Keeps weld current out of a steel piston rod where the gun's copper parts are bolted to its end.

- Datum: the rod's end face. The rod is 32 mm across with two flats 25 mm apart.
- A stem of 15.97 mm stands 20 mm out of that face.
- A copper adapter with a 19 mm bore is centred on the stem through this part. Its flat end, 35 mm across, faces the rod's end 2 mm away.
- A bolt on the axis squeezes the joint with 11 kN, and welding adds up to 4.6 kN.
- Voltage is only 3 to 6 V, but spatter and water are about.
- It must slide together by hand, since the joint is opened for service. 150 a year.

The brief asks for a spacer and a centring sleeve in one place, so I make them one piece: a 2 mm disc with a sleeve. At a few volts any sound insulator will do; pressure decides. The disc bears on about 395 mm² of the adapter, so 15.6 kN gives 40 MPa, which suits phenolic laminate and would make a soft plastic creep.

It is turned. The sleeve is 16 mm inside and 18.97 outside, a slip fit on the stem and in the adapter, with walls of about 1.5 mm. It reaches 24 mm from the rod's face, 4 beyond the stem's end, so that dirt or a drop of water has further to go between steel and copper.

The disc is 32 mm across like the rod, and two milled flats bring it flush with the rod's own. Small chamfers on the bore and the sleeve's end help it on.

The part in FreeCAD (millimetres):

```python
"""Rod insulator."""

import FreeCAD as App
import Part
from FreeCAD import Vector

LEAD = 0.5
SLIP = 0.03
ROD_D = 32
ROD_FLATS = 25
DISC_T = 2
STEM_D = 16
SLEEVE_D = 19
SLEEVE_L = 24


def section(*corners):
    """The half section of a round piece, through corners (diameter, z) or (diameter, z, chamfer)."""
    at = [Vector(0, c[0] / 2, c[1]) for c in corners]
    points = []
    for i, (c, p) in enumerate(zip(corners, at)):
        sides = (at[i - 1], at[(i + 1) % len(at)])
        points += [p + (q - p).normalize() * c[2] for q in sides] if len(c) == 3 else [p]
    return Part.Face(Part.makePolygon(points + [points[0]]))


d = SLEEVE_D - SLIP
profile = section((STEM_D, -SLEEVE_L), (d, -SLEEVE_L, LEAD), (d, -DISC_T), (ROD_D, -DISC_T), (ROD_D, 0), (STEM_D, 0, LEAD))
sleeve = profile.revolve(Vector(0, 0, 0), Vector(0, 0, 1), 360)
flats = Part.makeBox(2 * ROD_D, ROD_FLATS, 2 * SLEEVE_L, Vector(-ROD_D, -ROD_FLATS / 2, -SLEEVE_L))
sleeve = sleeve.common(flats)  # the disc ends flush with the rod's flats

result = sleeve
Part.show(result)
```
